Nineteen thin contact wafers stand side by side in a connector housing. This piece closes the row from behind and keeps each wafer at its pitch. Sizes in mm: x rearward from the wafers' rear faces, z up from the host board, y from the middle.

- Wafer pitch 0.8. Twenty notches, at the joints and both outer faces, are 0.43 wide, 0.73 deep and 1.23 high, with their middle at z 1.4.
- The housing's two side rails are 15.83 apart here, from z 0.31 to 2.49, and can spring outward.
- A window in each rail runs from x −0.015 to 1.215 and is 1.03 high, middle z 1.4.
- Two board holes of 1.15 at x 0.6, y ±6.
- The shell's rear wall is at x 3.95.
- Pushed in from behind by hand or machine; it must not lift the unit off its board.
- −40 to 85 °C; 200,000 a year.

A single comb sets all the wafers from one piece, so their thickness errors don't add up along the row. Its 20 teeth are 0.4 wide, which leaves 0.03 in each notch, and their points lead them in.

PPS-GF40 is stiff and insulates between columns. The piece is injection moulded, parted through the bar and the pegs, with the teeth in the core half. At the lugs the parting steps 0.3 rearward from the pegs' middle, to the end of the slope; otherwise they would lock in the cavity half.

The bar is 1.2 × 2.6 and fills the space between the rails, less 0.03 at each end. A lug at each end stands out by 0.6. Its sloped front spreads the rail, and its square rear face catches about 0.57 deep in the window.

Two pegs of 1.1 locate the row's rear on the board. They reach 2.2 below its face and are chamfered to find their holes. The bar itself stays 0.1 off the board, so it doesn't hold the unit up.

The model, in FreeCAD:

```python
"""Wafer retainer. A comb for the wafers' rear ends, with pegs of its own; its lugs spread the housing's side rails and snap into their windows.

Here x counts from the shell's front: the wafers' rear faces lie at x 85.8 (WAFER_END). y and z are as in the brief.
"""

from math import radians, tan
import FreeCAD as App
import Part
from FreeCAD import Vector

FLAP_TIP = 18.1
STOP_X = FLAP_TIP + 29.9
BAY_END = STOP_X + 10.4
FACE_X = BAY_END + 1.8  # front of the housing's front wall
FIT = 0.1
COLUMNS, PITCH = "GSSGSSGSSPPSGSSGSSG", 0.8  # ground, signal and power, from the near side
WALL, DRAFT, LEAD_IN = 1.2, 0.5, 0.3
STACK_X, STACK_W = FACE_X + WALL, len(COLUMNS) * PITCH + 2 * FIT
SKID_H = 2.6
SKID_Z = FIT + SKID_H / 2
PEG_D = 1.1
PEG_L = 2.2
PEG_Y = 6
LUG_L, LUG_H = 0.6, 1
WAFER_END = 85.8
TOOTH_L, TOOTH_T, TOOTH_H, TOOTH_POINT, COMB_PLAY = 0.7, 0.4, 1.2, 0.2, 0.03
REAR_COMB = (WAFER_END, SKID_Z, -1)
SIDES = (-1, 1)


def symmetric(half):
    """An outline from its corners on the +y side, in the order of rising x."""
    return [(x, -y) for x, y in half] + half[::-1]


def prism(outline, x, z, height, way=1):
    """A solid over an outline that starts at x, with half its height on each side of z."""
    points = [Vector(x + way * px, py, z - height / 2) for px, py in outline]
    return Part.Face(Part.makePolygon(points + points[:1])).extrude(Vector(0, 0, height))


def comb(x, z, way):
    """Pointed teeth between the columns, which stand out from a wall at x."""
    half = [(0, TOOTH_T / 2), (TOOTH_L - TOOTH_POINT, TOOTH_T / 2), (TOOTH_L, TOOTH_POINT / 2)]
    tooth = prism(symmetric(half), x, z, TOOTH_H, way)
    return [
        tooth.translated(Vector(0, (i - len(COLUMNS) / 2) * PITCH, 0))
        for i in range(len(COLUMNS) + 1)
    ]


def pegs(x):
    """Two pegs, which enter the board after the shell's longer pins and before the contacts' shorter tails."""
    r = PEG_D / 2
    parts = []
    for s in SIDES:
        tip = Part.makeCone(r - LEAD_IN, r, LEAD_IN, Vector(x, s * PEG_Y, -PEG_L))
        shank = Part.makeCylinder(r, PEG_L + FIT - LEAD_IN, Vector(x, s * PEG_Y, LEAD_IN - PEG_L))
        parts += [tip, shank]
    return parts


y = STACK_W / 2 + (WAFER_END - STACK_X) * tan(radians(DRAFT)) - COMB_PLAY
half = [(0, y), (WALL - LEAD_IN, y + LUG_L), (WALL, y + LUG_L)]
retainer = Part.makeBox(WALL, 2 * y, SKID_H, Vector(WAFER_END, -y, FIT))
lugs = prism(symmetric(half), WAFER_END, SKID_Z, LUG_H)

result = retainer.multiFuse([lugs] + comb(*REAR_COMB) + pegs(WAFER_END + WALL / 2)).removeSplitter()
Part.show(result)
```
